- Four of these join two carrying rails to the side walls of a 185 kg switch tank.
- Datum: the wall's outer face, in stainless steel 304. The rail's bolt is level, parallel to the wall and 27 mm out from it.
- The rail is a flat strip, 24 mm high and 4 mm thick, that runs straight out from the wall. It lies against the lug's side and is held by an M10 × 20 bolt with a 2 mm washer and no nut.
- Load, with the weight shared by four rail ends: 185 × 9.81 / 4 ≈ 450 N at the grip. A strut, fixed 134 mm lower, braces the rail. The bolt then sees up to 450 N upright and 450 × 123/134 ≈ 415 N toward the wall.
- The lug lies outside the gas space, in the weather.
- Make 8,000 a year.

The lug has to take the rail's bolt without a nut, 27 mm off the wall. A piece of flat bar does this: sawn to length, tapped, and welded to the tank. Stainless steel 304 matches the wall.

- **Thickness, 14 mm:** the bolt has 20 − 4 − 2 = 14 mm left beyond rail and washer, and all of it engages.
- **Height, 25 mm:** the 24 mm rail is backed over its full height. At the wall, the upright load bends the lug by only 450 × 27 / (14 × 25²/6) ≈ 8 MPa.
- **Length, 38 mm:** this leaves 11 mm beyond the bolt's axis, so 6 mm of metal outside the thread.
- **Through thread:** no gas lies behind it, so it needs no blind end.

The part in build123d (millimetres):

```python
"""Rail lug; x points out from the wall's outer face, y points up, and the bolt lies along z."""

from build123d import *

TANK_X = 235
RAIL_BOLT_X = 262
LUG_L, LUG_W, LUG_T = 38, 25, 14


def discs(d, *places, plane=Plane.XY):
    with BuildSketch(plane) as sketch:
        with Locations(*(places or [(0, 0)])):
            Circle(d / 2)
    return sketch.sketch


hole_x = RAIL_BOLT_X

with BuildPart() as lug:
    Box(hole_x - TANK_X + LUG_L - (RAIL_BOLT_X - TANK_X), LUG_W, LUG_T, align=(Align.MIN, Align.CENTER, Align.CENTER))
    extrude(discs(10, (hole_x - TANK_X, 0)), LUG_T, both=True, mode=Mode.SUBTRACT)

result = lug.part
```
